A small roller holds up the returning strand of a mower's rubber track, and a pair of these parts, one at each end of its axle, carries it on a box-shaped steel housing. The housing is 109 mm wide, the same as the axle is long; measured up from its top face, the axle's centre lies at 54 mm, the belt's inner face passes at about 105 mm, and the housing's flat sides begin 8 mm below and go down to 85 mm below. The axle has an M12 thread in each end. Strand and jolts load the roller with 1.2 kN in any direction, also sideways at its rim, 50 mm above the axle, and 600 of the part are needed a year.

An upright plate on each side of the housing reaches the axle's ends without a bend, so it is laser-cut from 8 mm S355 and welded on.

The worst load is sideways at the roller's rim, 112 mm above the top of the housing's flat side. If one plate took all of it, 1.2 kN would bend a section 98 mm wide with 129 MPa. In fact the axle ties the pair together.

The plate tapers from 130 mm at the foot to 50 mm at the top, as the bending does. The foot laps the housing's flat side by 59 mm, for long welds. A 13.5 mm hole clears the M12 bolt, and the rounded top ends 27 mm above it, which keeps it about 22 mm away from the belt.

The model, in build123d:

```python
"""Roller bracket. y runs along the housing and z up from the ground: the housing's top face lies at z = 307, and the axle at y = 815."""

import math
from functools import cache
from build123d import *

CLEAR = {3: 3.4, 4: 4.5, 5: 5.5, 6: 6.6, 8: 9, 10: 11, 12: 13.5, 14: 15.5, 16: 17.5, 20: 22}
CARCASS = 23
TREAD = 23
WHEEL_R = 126  # idlers and sprocket root, on the belt's inner face
AXLE_Z = WHEEL_R + CARCASS + TREAD
SPROCKET = (200, 415)
FRONT_IDLER = (1337, AXLE_Z)
TOP_ROLLER_Y = 815
TOP_ROLLER_R = 50
TOP_SLOPE = math.atan2(SPROCKET[1] - AXLE_Z, FRONT_IDLER[0] - SPROCKET[0])
TOP_ROLLER = (TOP_ROLLER_Y, SPROCKET[1] - (TOP_ROLLER_Y - SPROCKET[0]) * math.tan(TOP_SLOPE) + (WHEEL_R - TOP_ROLLER_R) / math.cos(TOP_SLOPE))
TOP_BRACKET, TOP_BRACKET_T = [(TOP_ROLLER_Y + y, z, r) for y, z, r in ((-65, 240, 8), (-25, 388, 24), (25, 388, 24), (65, 240, 8))], 8


def outline(points, holes=(), cutouts=()):
    """A sketch: corners (u, v) or (u, v, radius), less round holes (u, v, d) and further outlines."""
    with BuildSketch() as sketch:
        add(rounded(points))
        if holes or cutouts:
            add([Face(Wire.make_circle(d / 2, Plane((u, v, 0)))) for u, v, d in holes] + [rounded(c) for c in cutouts], mode=Mode.SUBTRACT)
    return sketch.sketch


def turns(points, closed):
    """Each corner of a line of (place, radius) as the start, middle and end of its arc."""
    arcs = []
    for k, (p, r) in enumerate(points):
        if not r or not closed and k in (0, len(points) - 1):
            arcs.append((p, None, p))
            continue
        a, b = (points[k - 1][0] - p).normalized(), (points[(k + 1) % len(points)][0] - p).normalized()
        half = math.radians(a.get_angle(b)) / 2
        arcs.append((p + a * (r / math.tan(half)), p + (a + b).normalized() * (r / math.sin(half) - r), p + b * (r / math.tan(half))))
    return arcs


def line_of(points, closed):
    arcs, edges = turns(points, closed), []
    for k, (start, middle, end) in enumerate(arcs):
        if middle is not None:
            edges.append(Edge.make_three_point_arc(start, middle, end))
        if (closed or k < len(arcs) - 1) and (arcs[(k + 1) % len(arcs)][0] - end).length > 1e-4:
            edges.append(Edge.make_line(end, arcs[(k + 1) % len(arcs)][0]))
    return Wire(edges)


def rounded(points):
    if sum(a[0] * b[1] - a[1] * b[0] for a, b in zip(points, [*points[1:], points[0]])) < 0:
        points = points[::-1]
    return Face(line_of([(Vector(p[0], p[1]), p[2] if len(p) > 2 else 0) for p in points], True))


def plate(points, t, holes=(), cutouts=(), on=Plane.XY, mode=Mode.ADD):
    extrude(on * outline(points, holes, cutouts), amount=t, dir=on.z_dir, mode=mode)


def prism(axis, points, a, b, holes=(), cutouts=(), mode=Mode.ADD):
    """An outline, seen along the axis "x", "y" or "z", extruded from a to b on it."""
    on = {"x": Plane.YZ.offset(min(a, b)), "y": Plane.XZ.offset(-max(a, b)), "z": Plane.XY.offset(min(a, b))}[axis]
    plate(points, abs(b - a), holes, cutouts, on, mode)


def side_plate(points, t, holes=(), cutouts=()):
    """A flat plate that stands lengthwise, from x = 0 to t."""
    with BuildPart() as part:
        prism("x", points, 0, t, holes, cutouts)
    return part.part


@cache
def make_roller_bracket():
    return side_plate(TOP_BRACKET, TOP_BRACKET_T, [(*TOP_ROLLER, CLEAR[12])])


result = make_roller_bracket()
```
